A motor lead, 8 mm across, leaves the drone's sealed body through a hinge and runs on into a folding arm. Water must not follow it back in.

The hole is 16 mm across and 13.2 mm deep, measured inward from the hinge's flat outer face. Its first 7 mm are smooth nylon; behind a short, wider gap comes a metal plate with the same 16 mm hole. On the outer face a circle of 21 mm is free round the hole.

The lead is drawn through the bare hole with its plugs on, and they are too big for any tight seal. The lead flexes each time the arm folds, several times a day, outdoors and in spray. A fitter should be able to place the seal by hand. Four per drone, 8,000 a year.

Since the plugs go through first, the seal has to close round a lead that already lies in place. I make it a soft silicone bush and slit it with a knife; the fitter wraps it round the lead and pushes it in. The hole's squeeze then holds the slit shut, but only in the part of the bush that stands inside the hole.

The body is 16.7 mm across, 0.35 mm oversize a side, and 15 mm long, so it reaches through the metal plate as well. A flange 19 mm across and 2 mm thick stops it at the outer face.

Only the front wall, 7 mm thick, grips the lead, through a hole of 7.0 mm, 88% of the lead's size. Behind it the bush is a hollow skirt about 2 mm thick. The lead can tilt there as the arm folds without prying the bush out of its hole.

The wall is that thick because 2 mm of it lie in the flange, outside the hole, where the thicker lead spreads the slit by up to 3 mm (π × (8 − 7.04)). The other 5 mm stand in the hole's smooth nylon, which squeezes the slit shut. A wall of 3 mm would leave 1 mm of squeezed wall against the spray, too little round a lead that flexes. The longer squeezed wall is stiffer to push in, so the fitter wets the bush with water first.

It is pressed in a mould parted at the flange's shoulder.

The part in FreeCAD (millimetres):

```python
"""Lead seal."""

import FreeCAD as App
import Part
from FreeCAD import Vector

LEAD_HOLE = 16
LEAD_D, SEAL_GRIP = 8, 0.88  # a seal's hole is this share of its lead
Z = Vector(0, 0, 1)


def turned(profile):
    """An (r, height) profile revolved about the Z axis."""
    points = [Vector(radius, 0, height) for radius, height in profile]
    face = Part.Face(Part.makePolygon(points + points[:1]))
    return face.revolve(Vector(0, 0, 0), Z, 360)


r, grip = LEAD_HOLE / 2, LEAD_D / 2 * SEAL_GRIP
wall_end = -5  # the gripping wall reaches this far into the hole, which squeezes its slit shut
seal = turned([
    (grip, 2),
    (r + 1.5, 2),
    (r + 1.5, 0),
    (r + 0.35, 0),
    (r + 0.35, -14),
    (r - 0.5, -15),
    (r - 1.5, -15),
    (r - 1.7, wall_end),
    (grip, wall_end),
])

result = seal
Part.show(result)
```
